Piston for a double-acting gripper cylinder of 32 mm bore, working at up to 10 bar.
- Seal: 32 x 24 x 3.25 mm, double-acting.
- Guide: a split ring 3.5 mm high, 29 mm inside and 31.8 mm outside.
- Ring magnet 28 x 18 x 4 mm at the rod end, glued, under a 2 mm washer. It must carry no clamping force.
- Rod: an 8.46 mm spigot, 5 mm long, comes through the washer. An M6 x 16 cap screw from the far side holds the piston on; its head is 10 mm across and 6 mm high.
- Air must not leak along the spigot; an O-ring 8 x 1 is available.
- The far face lands flat on a rubber ring, 12 to 24 mm across.
- Total length at most 17 mm.
- The yearly need is 800.

The hub, both grooves and the socket have to run true to one another, so they are turned from 6061-T6 bar in one chucking. A second one faces the back and counterbores it.

The body is 31.5 mm across, 0.25 mm clear of the bore all round, and leaves the rubbing to the guide ring. The seal's groove is 24 mm at the floor and 3.5 mm wide. The guide has its own groove, 29 mm and 3.6 mm wide, with 1.2 mm ribs beside it.

The hub is 17.8 mm across and 4.2 mm high, 0.2 mm more than the magnet. The washer therefore clamps on the hub and leaves room for glue.

An 8.5 mm socket centres the spigot. A 10 mm recess at its mouth squeezes the O-ring by about a fifth. The screw's head sinks into a counterbore 6.5 mm deep, so nothing stands out of the face that lands. Total length is 15.2 mm.

The model, in build123d:

```python
"""Piston."""

from build123d import *

LEAD = 0.3  # lead-in of holes and spigots
PISTON_D, PISTON_LAND, PISTON_RIB = 31.5, 1.5, 1.2
PISTON_GROOVE_D = 24
PISTON_GROOVE_W = 3.5
MAGNET_ID = 18
MAGNET_H = 4
MAGNET_PLAY = 0.2  # for its glue, round the hub and under the washer, so that the screw clamps metal only
GUIDE_GROOVE_D = 29
GUIDE_GROOVE_W = 3.6
PISTON_CBORE_D, PISTON_CBORE_H, PISTON_HOLE = 11, 6.5, 6.6
SOCKET_H = 3.5  # takes the rod's spigot
HUB_RECESS_D, HUB_RECESS_H = 10, 1.4  # squeezes the spigot's O-ring by a fifth
GUIDE_Z = PISTON_LAND + PISTON_GROOVE_W + PISTON_RIB
PISTON_RIM = GUIDE_Z + GUIDE_GROOVE_W + PISTON_RIB
HUB_H = MAGNET_H + MAGNET_PLAY
PISTON_H = PISTON_RIM + HUB_H
SPIGOT_D = 8.5


def half_section(*points):
    """A closed outline of (radius, z) points, to be revolved about z."""
    with BuildSketch(Plane.XZ) as section:
        with BuildLine():
            Polyline(*points, close=True)
        make_face()
    return section.sketch


r, groove, hub, socket = PISTON_D / 2, PISTON_GROOVE_D / 2, (MAGNET_ID - MAGNET_PLAY) / 2, SPIGOT_D / 2
recess, floor, guide = HUB_RECESS_D / 2, PISTON_H - HUB_RECESS_H, GUIDE_GROOVE_D / 2
with BuildPart() as piston:
    revolve(half_section(
        (PISTON_CBORE_D / 2, 0), (r - LEAD, 0), (r, LEAD), (r, PISTON_LAND), (groove, PISTON_LAND), (groove, GUIDE_Z - PISTON_RIB),
        (r, GUIDE_Z - PISTON_RIB), (r, GUIDE_Z), (guide, GUIDE_Z), (guide, PISTON_RIM - PISTON_RIB), (r, PISTON_RIM - PISTON_RIB),
        (r, PISTON_RIM - LEAD), (r - LEAD, PISTON_RIM), (hub, PISTON_RIM), (hub, PISTON_H - LEAD),
        (hub - LEAD, PISTON_H), (recess + LEAD, PISTON_H), (recess, PISTON_H - LEAD), (recess, floor), (socket, floor),
        (socket, PISTON_H - SOCKET_H), (PISTON_HOLE / 2, PISTON_H - SOCKET_H), (PISTON_HOLE / 2, PISTON_CBORE_H),
        (PISTON_CBORE_D / 2, PISTON_CBORE_H)), Axis.Z)

result = piston.part
```
